A tilt cylinder's 20 mm pin pushes and pulls a forklift's fork frame through sliding blocks, and this part holds the block on the pin's inner end against the frame's flat steel beam. From the beam's rear face the pin's axis is 22 mm back; the block is 30 mm high, 20 mm wide and reaches 37 mm back, and must slide 2.7 mm up and down as the frame tilts. The beam's face runs 46 mm below and 44 mm above the axis, and the cylinder leaves at least 51 mm of room behind it. Pushing loads go straight into the beam, but a pull of up to 8.3 kN comes on this part; 200 a year.

The beam already takes the push, so this part only has to catch the block from behind. I make it a C of 20 mm S355 plate, as thick as the block is wide, with its open side welded to the beam.

The notch is 38 mm high, which gives the 30 mm block its 2.7 mm each way with a little to spare. It is 37.3 mm deep, so the block has about 0.3 mm of play between beam and plate and doesn't knock. In a notch only 36 mm high, a sharp-edged block that is pulled back onto the plate would meet the 1 mm corner radii after 2 mm, which is 0.7 mm short. At 38 mm it slides 3 mm before it meets them.

Behind the notch 11.7 mm of steel remain. The block bears on 30 mm in the middle of the 38 mm opening, so the 8.3 kN pull bends that web with 48 N·m if I count no help from the corners, which makes about 105 MPa. The whole part is 49 mm deep and so stays 2 mm clear of the cylinder. The lower arm is 23 mm high and the upper one 11. The laser cuts it complete, and the notch needs no machining.

The part in build123d (millimetres):

```python
"""Clevis lug. x runs back and z up; the beam's rear face is at x = -54, the pin's axis at x = -32 and z = 130."""

from math import dist
from build123d import *

X, Y, Z = Vector(1, 0, 0), Vector(0, 1, 0), Vector(0, 0, 1)
CUT = Mode.SUBTRACT
PLATE_T = 20
TILT_PIN = (-32, 130)
SLIDE_BLOCK = 30
BLOCK_WAY = 38  # between its corner radii the block slides 3 each way
BEAM_X = (-74, -54)


def across(axis, level):
    """The sketch plane square to an axis. Its coordinates are the other two, in the order x, y, z."""
    return {"x": Plane.YZ.offset(level), "y": Plane.XZ.offset(-level), "z": Plane.XY.offset(level)}[axis]


def way(axis, span):
    return {"x": X, "y": Y, "z": Z}[axis] * (1 if span[1] > span[0] else -1)


def outline(corners):
    """A polygon; a third number rounds that corner."""
    with BuildSketch(mode=Mode.PRIVATE) as s:
        Polygon(*[c[:2] for c in corners], align=None)
        for radius in sorted({c[2] for c in corners if len(c) > 2 and c[2]}):
            fillet([v for v in s.vertices() if any(c[2:] == (radius,) and dist(c[:2], (v.X, v.Y)) < 1e-4 for c in corners)], radius)
    return s.sketch


def rect(u, v, r=0):
    return [(u[0], v[0], r), (u[1], v[0], r), (u[1], v[1], r), (u[0], v[1], r)]


def prism(axis, span, section, mode=Mode.ADD):
    """Extrudes a sketch, or a list of corners, along an axis."""
    sketch = outline(section) if isinstance(section, list) else section
    extrude(across(axis, span[0]) * sketch, abs(span[1] - span[0]), dir=way(axis, span), mode=mode)


def block_way():
    """The notch in which a slide block rises and falls. The tilt beam closes it, and takes the block's thrust on its rolled face."""
    x, z = TILT_PIN
    prism("y", (0, PLATE_T), rect((BEAM_X[0], x + SLIDE_BLOCK / 2 + 0.3), (z - BLOCK_WAY / 2, z + BLOCK_WAY / 2), 1), CUT)


z = TILT_PIN[1]
with BuildPart() as p:
    prism("y", (0, PLATE_T), [(BEAM_X[1], 88), (-5, 88, 15), (-5, z + 30, 10), (BEAM_X[1], z + 30)])
    block_way()

result = p.part
```
